This is the body of a linear axis with 400 mm of stroke; it carries everything else. 1,000 a year. Datum: underside, centreline, free end.

- Length 540 mm; the whole axis must stay light.
- Holds two hardened raceway bars, 3.3 thick and 8 high, with 0.8 mm bevels on their front edges. Front faces 31 apart, middles at z 14. Their grooves are ground after fitting.
- Slider and wipers run between them, down to z 6.4.
- Machine: M5 from below at y ±22, x 40, 115, 215, 315, 415, 515; 5 mm pins at x 90 and 490, y −20.5.
- End pieces: M3 screws, entering this part by 6 mm, at y ±22, z 6.5 and 16.5; 3 mm pins at z 11.5. A crash pulls an end piece off with 4 kN at z 29; it pivots at z 0.5.
- Side covers stand at z 21.5, inner faces at y ±17.

A constant section 540 mm long, needed a thousand times a year and light, is an extrusion: 6063, 52 wide, with a 31 mm channel. The floor at 6 mm clears the wipers by 0.4.

Extrusion is not accurate enough for the raceways, so their seats are milled. The lips are then rolled over the 0.8 mm bevels. That holds each bar along its whole length without screws, for which the wall has little room: the M5 holes' upper bores pass 1.1 mm behind the seats. Grinding the grooves afterwards removes what the rolling distorts.

The ledges at 21.5 carry the covers, and a 2 mm rim at y 16.95 keeps their feet from moving inward.

In a crash each upper end screw takes 4,000 × 28.5 / (2 × (16 + 6²/16)) = 3.1 kN. Over the 6 mm that the screw enters, that is 3,100 / (π × 3 × 6) = 55 MPa, which the alloy bears.

The model, in CadQuery:

```python
"""Base."""

import math
import cadquery as cq

SIDES = (-1, 1)
PITCH = {2: 0.4, 2.5: 0.45, 3: 0.5, 4: 0.7, 5: 0.8}
POINT_ANGLE = 118
LEAD = 0.4  # lead-in chamfers
LENGTH, WIDTH, LEDGE_Z = 540, 52, 21.5
BAND_Z, BAND_DEPTH = (5.5, 15.5), 0.4
CHANNEL_W, FLOOR_Z, RIM_Z = 31, 6, 23.5
MOUNT_X, MOUNT_Y = (40, 115, 215, 315, 415, 515), 22
MOUNT_THREAD = 9  # M5 from below
MOUNT_HOLES = [(x, s * MOUNT_Y) for x in MOUNT_X for s in SIDES]
DATUM_HOLES, DATUM_D, DATUM_DEPTH = [(x, -20.5) for x in (90, 490)], 5, 5  # 5 H7 pin holes underneath
END_SCREWS = [(s * MOUNT_Y, z) for s in SIDES for z in (6.5, 16.5)]
END_THREAD = 8
END_PINS = [(s * MOUNT_Y, 11.5) for s in SIDES]
PIN_L = 8
PIN_SEAT = 2.98
BALL_Z = 14
RACE_T, RACE_H, RACE_BEVEL = 3.3, 8, 0.8
COVER_Y = 19
COVER_T = 2


def point_length(d):
    return d / 2 / math.tan(math.radians(POINT_ANGLE / 2))


def tap_drill(d):
    return round(d - PITCH[d], 2)


def pilot_depth(d, thread):
    return thread + 3 * PITCH[d]


def turned(points):
    """A hole's solid along z, from its (radius, depth) profile."""
    return cq.Workplane("XZ").polyline([(0, 0)] + points).close().revolve(360, (0, 0), (0, 1)).val()


def drill(d, depth, lead):
    """Blind holes that end in the drill's point."""
    return turned([(d / 2 + lead, 0), (d / 2, lead), (d / 2, depth), (0, depth + point_length(d))])


def tap(d, thread):
    pilot, depth = tap_drill(d), pilot_depth(d, thread)
    return turned([(d / 2, 0), (d / 2, thread), (pilot / 2, thread), (pilot / 2, depth), (0, depth + point_length(pilot))])


def place(plane, spots, tool):
    return cq.Workplane(plane).pushPoints(spots).eachpoint(lambda loc: tool.moved(loc), True)


def both_sides(half):
    return half + [(-u, v) for u, v in reversed(half)]


def bar(points):
    """A section in y and z, over the full length."""
    return cq.Workplane("YZ").polyline(points).close().extrude(LENGTH)


def raceway_outline(side):
    face, back, half = CHANNEL_W / 2, CHANNEL_W / 2 + RACE_T, RACE_H / 2
    upper = [(face, half - RACE_BEVEL), (face + RACE_BEVEL, half), (back, half)]
    return [(side * y, BALL_Z + z) for y, z in upper] + [(side * y, BALL_Z - z) for y, z in reversed(upper)]


rim_y, wall = COVER_Y - COVER_T - 0.05, CHANNEL_W / 2


def is_ledge_corner(edge):
    c = edge.Center()
    return abs(abs(c.y) - rim_y) + abs(c.z - LEDGE_Z) < 1e-3


base = (
    bar(both_sides([(WIDTH / 2, 0), (WIDTH / 2, LEDGE_Z), (rim_y, LEDGE_Z), (rim_y, RIM_Z), (wall, RIM_Z), (wall, FLOOR_Z)]))
    .edges("|X")
    .filter(lambda e: not is_ledge_corner(e))
    .fillet(0.5)
)

# the lips are rolled onto the raceways
for s in SIDES:
    base = base.cut(bar(raceway_outline(s)))
    y, floor = s * WIDTH / 2, s * (WIDTH / 2 - BAND_DEPTH)
    base = base.cut(bar([(y, BAND_Z[0]), (floor, BAND_Z[0] + BAND_DEPTH), (floor, BAND_Z[1] - BAND_DEPTH), (y, BAND_Z[1])]))

mounts = cq.Workplane("XY").pushPoints(MOUNT_HOLES)
base = base.cut(mounts.circle(tap_drill(5) / 2).extrude(LEDGE_Z))
base = base.cut(cq.Workplane("XY").pushPoints(MOUNT_HOLES).circle(5 / 2).extrude(MOUNT_THREAD))
base = base.cut(place(cq.Plane.XY(), DATUM_HOLES, drill(DATUM_D, DATUM_DEPTH + 1, LEAD)))

for x, way in ((0, 1), (LENGTH, -1)):
    end = cq.Plane(origin=(x, 0, 0), xDir=(0, way, 0), normal=(way, 0, 0))
    base = base.cut(place(end, END_SCREWS, tap(3, END_THREAD)))
    base = base.cut(place(end, END_PINS, drill(PIN_SEAT, PIN_L / 2 + 1, 0.3)))

result = base
```
